- The floating middle piece of a coupling that turns an encoder with a motor shaft, up to 3,000 rpm, with no backlash.
- Datum: the rear face of the motor's hub. The encoder's hub begins 3.6 mm behind it, give or take 0.8 mm.
- Both hubs are 16 mm across and 5 mm thick, with two lugs 6 mm wide that span 32 mm and meet the hub in 1 mm fillets. The encoder's lugs stand at 90° to the motor's.
- The axes may be 0.2 mm apart.
- Torque stays below 0.1 N m.
- The encoder is slid on blind; a wrong angle must show at once.
- Room: 40 mm across. About 100 °C, greased once.
- 6,000 a year.

A rigid slot would need clearance, and clearance is backlash. Here each lug is nipped by a pair of sprung jaws, 1.4 mm thick at their crests and 1.25 mm at their roots, with 5.9 mm between the crests. Each jaw bends 0.05 mm and presses with about 15 N. Two lugs at 13.25 mm radius then resist at least 0.4 N m before play appears.

PPS-GF40 softens from about 90 °C, but keeps roughly two thirds of its stiffness at 100 °C. Each jaw then presses with about 10 N, and the lugs resist at least 0.26 N m, still over twice the torque. It can be moulded to these sizes.

The web is 2 mm thick, which leaves 0.8 mm on each side for the motor's varying length. The jaws stand 5 mm high, so their crests stay on the lugs throughout that travel.

A collar on each face, 16.5 mm inside, centres the insert with 0.25 mm round the hub's disc. Its 6.4 mm openings admit the lugs at the right angle only; otherwise they land on the collar and the encoder won't seat.

The openings' inner corners, four on each face, are rounded to 0.5 mm for the fillets at the lugs' roots. Sharp corners would clear these by less than 0.1 mm, and overlap them by up to 0.04 mm when the axes are 0.2 mm apart; the rounded ones still clear them by 0.05 mm then.

Windows through the web let each mould half form the far jaws' crests, so no slides are needed.

The model, in build123d:

```python
"""Coupling insert. The origin lies in the web's front face, 0.8 mm behind the rear face of the motor's hub, and Z points to the encoder.
Sprung jaws on the front face nip the motor's lugs along X, those on the rear face the encoder's along Y, so there is no backlash.
A collar on each face, as high as the jaws, centres the insert on the hub; lugs that miss its openings land on it and keep the encoder off its seat."""

from build123d import *

COUPLING_BORE = 10
LUG_W = 6
INSERT_D = 36
INSERT_WEB = 2
JAW, JAW_RADIUS, JAW_CREST, JAW_LAND, JAW_NIP = (4.5, 1.4, 5), 13.25, 4.5, 0.6, 0.1  # each jaw springs 0.05 at its flat crest and presses with about 15 N; one core forms each gap, to 0.02
INSERT_COLLAR, INSERT_GATEWAY = (16.5, 19.1), 6.4  # bore and outside, and the opening for the lugs, whose sides back up the jaws
GATEWAY_R = 0.5  # on the openings' inner corners, which clear the 1 mm fillets at the lugs' roots
INSERT_FACES = (Plane(origin=(0, 0, 0), x_dir=(1, 0, 0), z_dir=(0, 0, -1)), Plane(origin=(0, 0, INSERT_WEB), x_dir=(0, 1, 0), z_dir=(0, 0, 1)))


def jaw_gaps(face, height=JAW_CREST):
    """The sections between two pairs of jaws, along their crests."""
    with BuildSketch(face.offset(height)) as sketch:
        with GridLocations(2 * JAW_RADIUS, 0, 2, 1):
            Rectangle(JAW[0], LUG_W - JAW_NIP)
    return sketch.sketch


def jaw_windows(face):
    """From the crests back through the web; the mould's far half forms them."""
    with BuildPart() as windows:
        extrude(jaw_gaps(face), -JAW_LAND)
        extrude(jaw_gaps(face, JAW_CREST - JAW_LAND), JAW_LAND - JAW_CREST - INSERT_WEB, taper=-3)
    return windows.part


length, thick, high = JAW
with BuildPart() as piece:
    with BuildSketch():
        Circle(INSERT_D / 2)
        Circle(COUPLING_BORE / 2, mode=Mode.SUBTRACT)
    extrude(amount=INSERT_WEB)
    for face in INSERT_FACES:
        with BuildSketch(face):
            with GridLocations(2 * JAW_RADIUS, 0, 2, 1):
                Rectangle(length, LUG_W + 2 * thick)
        extrude(amount=high, taper=1)
        extrude(jaw_gaps(face), high - JAW_CREST, taper=-35, mode=Mode.SUBTRACT)
        add(jaw_windows(face), mode=Mode.SUBTRACT)
        with BuildSketch(face) as collar:
            Circle(INSERT_COLLAR[1] / 2)
            Circle(INSERT_COLLAR[0] / 2, mode=Mode.SUBTRACT)
            Rectangle(INSERT_D, INSERT_GATEWAY, mode=Mode.SUBTRACT)
            fillet([v for v in collar.vertices() if abs(v.X) < INSERT_COLLAR[0] / 2], GATEWAY_R)
        extrude(amount=high, taper=1)

result = piece.part
```
